This shaft carries a robot's wrist drive through the forearm, inside a turning tube of 22 mm bore. It runs at up to 4,560 rpm with 8 N m at peak, in both directions.

The datum is the front face of the rear bearing; forward is positive.

- Rear bearing: 12 mm bore, from −6 to 0.
- Gear: 12 mm bore, 4 mm key, from −20 to −6. An M5 screw and washer at the rear end clamp it.
- Seal ring: 12 mm bore, 15 mm outside, from 0 to 12.
- Front bearing: 15 mm bore, 5 mm wide, its rear face at 596. It floats in the tube.
- Coupling sleeve: module 0.7, 19 teeth, 51 mm long, centred at 628. It floats by 0.5 mm each way, and the next shaft starts at 629.

There's no room for a bearing between these two. 1,500 a year.

Whirling decides the thickness. With 601 mm between bearing centres, a 19 mm steel shaft whirls at about 6,400 rpm, 40% above its top speed; 15 mm would reach only about 5,050. In the 22 mm tube, 19 mm leaves 1.5 mm all round.

The shaft is turned from 42CrMo4 and its journals are ground. At the rear, one 12 mm journal takes gear, bearing and seal ring, clamped against the 19 mm shoulder. It ends 0.5 mm inside the gear, so the washer presses on the gear and not on the shaft.

At the front, a 15 mm seat is followed by an 11.4 mm neck, into which the hob runs out, and 14 mm of spline.

Behind that seat, the last 2 mm before the bearing are turned down from 19 to 17.5 mm. The inner ring of the front bearing, a sealed 6802, is only 17.9 mm across. A full shoulder, 18.4 mm across at its chamfered face, would overlap the seal by 0.25 mm all round and could rub on it, as shaft and tube turn at different speeds. The lower one stays 0.2 mm inside the ring's edge.

The weakest place is under the keyseat, where 1 mm of metal remains over the M5 thread. Even the 7 mm ring that is whole there, with its 5 mm hole, would see only about 160 MPa at 8 N m.

The model, in CadQuery:

```python
"""Drive shaft, along z, with forward as +z. The brief's datum, the front face of the rear bearing, lies at z = 102."""

import math
import cadquery as cq

SMALL_LEAD = 0.3  # lead-in chamfers
PITCH, TAP_DRILL = 0.8, 4.2  # of the M5 end screw
DRILL_POINT = 140
BACKLASH = 0.08
SHAFT, QUILL = 12, 15  # journals
KEY_WIDTH, KEY_DEPTH, KEY_LENGTH = 4, 2.5, 12  # DIN 6885, with the depth of the keyseat
END_SCREW, THREAD_DEPTH = 5, 12


def polar(r, angle):
    return (r * math.cos(math.radians(angle)), r * math.sin(math.radians(angle)))


def flank(module, teeth, dedendum):
    """Root, then three points of an involute flank of 20 degrees, as (radius, half the tooth's angle)."""
    pitch = module * teeth / 2
    base, root, tip = pitch * math.cos(math.radians(20)), pitch - dedendum * module, pitch + module
    involute = lambda r: math.tan(math.acos(base / r)) - math.acos(base / r)
    half = lambda r: math.degrees((math.pi * module / 2 - BACKLASH) / (2 * pitch) + involute(pitch) - involute(r))
    start = max(base, root + 0.25 * module)
    return [(root, half(start) + math.degrees(0.1 * module / root)), *[(r, half(r)) for r in (start, pitch, tip)]]


def tooth_gap(module, teeth, dedendum=1.25):
    """One side of the gap that lies on the x axis, from the root out past the tip."""
    side = [polar(r, 180 / teeth - half) for r, half in flank(module, teeth, dedendum)]
    return side + [(side[-1][0] + module / 2, side[-1][1] + module / 3)]


SHAFT_GEAR_LENGTH = 14
SHAFT_KEY_AT = 7.5
MODULE, TEETH, NECK, COUPLING_AT = 0.7, 19, 11.4, 730
SPLINE_GAP, SPLINE_LENGTH, RUN_OUT = 1, 14, 11  # on each side of the coupling's middle
SHAFT_SHOULDERS = (102, 698)
SEAL_SLEEVE = 12  # the seal in the tube runs on a hardened ring, clamped between bearing and shoulder
REAR_GEAR = SHAFT_SHOULDERS[0] - 6 - SHAFT_GEAR_LENGTH
SHORT = 0.5  # a shaft ends so much inside what its screw clamps
LOW_SHOULDER, LOW_LENGTH = 17.5, 2  # behind the drive shaft's front bearing, whose inner ring is 17.9 across, so that the shoulder clears the seal
BODY = 19
J5_TIP = MODULE * (TEETH + 2) - 0.05

start = REAR_GEAR + SHORT
sleeve_end = SHAFT_SHOULDERS[0] + SEAL_SLEEVE
low_start = SHAFT_SHOULDERS[1] - LOW_LENGTH
end = COUPLING_AT - SPLINE_GAP
# The spline, and the neck into which its hob runs out
neck = end - SPLINE_LENGTH
shoulder = neck - RUN_OUT

piece = (
    cq.Workplane("XZ")
    .polyline([
        (0, start),
        (SHAFT / 2 - SMALL_LEAD, start),
        (SHAFT / 2, start + SMALL_LEAD),
        (SHAFT / 2, sleeve_end),
        (BODY / 2 - SMALL_LEAD, sleeve_end),
        (BODY / 2, sleeve_end + SMALL_LEAD),
        (BODY / 2, low_start - SMALL_LEAD),
        (BODY / 2 - SMALL_LEAD, low_start),
        (LOW_SHOULDER / 2, low_start),
        (LOW_SHOULDER / 2, SHAFT_SHOULDERS[1] - SMALL_LEAD),
        (LOW_SHOULDER / 2 - SMALL_LEAD, SHAFT_SHOULDERS[1]),
        (QUILL / 2, SHAFT_SHOULDERS[1]),
        (QUILL / 2, shoulder),
        (NECK / 2, shoulder),
        (NECK / 2, neck),
        (J5_TIP / 2, neck),
        (J5_TIP / 2, end - SMALL_LEAD),
        (J5_TIP / 2 - SMALL_LEAD, end),
        (0, end),
    ])
    .close()
    .revolve(360, (0, 0), (0, 1))
)

# keyseat
keyseat = (
    cq.Workplane("YZ", origin=(SHAFT / 2, 0, REAR_GEAR + SHAFT_KEY_AT))
    .slot2D(KEY_LENGTH, KEY_WIDTH, 90)
    .extrude(-KEY_DEPTH)
)
piece = piece.cut(keyseat)

# end screw
pilot, pilot_end = TAP_DRILL / 2, start + THREAD_DEPTH + 2 * PITCH
end_thread = (
    cq.Workplane("XZ")
    .polyline([
        (0, start),
        (END_SCREW / 2, start),
        (END_SCREW / 2, start + THREAD_DEPTH),
        (pilot, start + THREAD_DEPTH),
        (pilot, pilot_end),
        (0, pilot_end + pilot / math.tan(math.radians(DRILL_POINT / 2))),
    ])
    .close()
    .revolve(360, (0, 0), (0, 1))
)
piece = piece.cut(end_thread)

# Cuts the teeth; one of them lies on the x axis.
side = tooth_gap(MODULE, TEETH)
other = [(x, -y) for x, y in side]
gap = (
    cq.Workplane("XY", origin=(0, 0, neck))
    .moveTo(*side[1])
    .lineTo(*side[0])
    .lineTo(*other[0])
    .lineTo(*other[1])
    .threePointArc(other[2], other[3])
    .lineTo(*other[4])
    .lineTo(*side[4])
    .lineTo(*side[3])
    .threePointArc(side[2], side[1])
    .close()
    .extrude(SPLINE_LENGTH)
)
for k in range(TEETH):
    piece = piece.cut(gap.rotate((0, 0, 0), (0, 0, 1), (k + 0.5) * 360 / TEETH))

result = piece
```
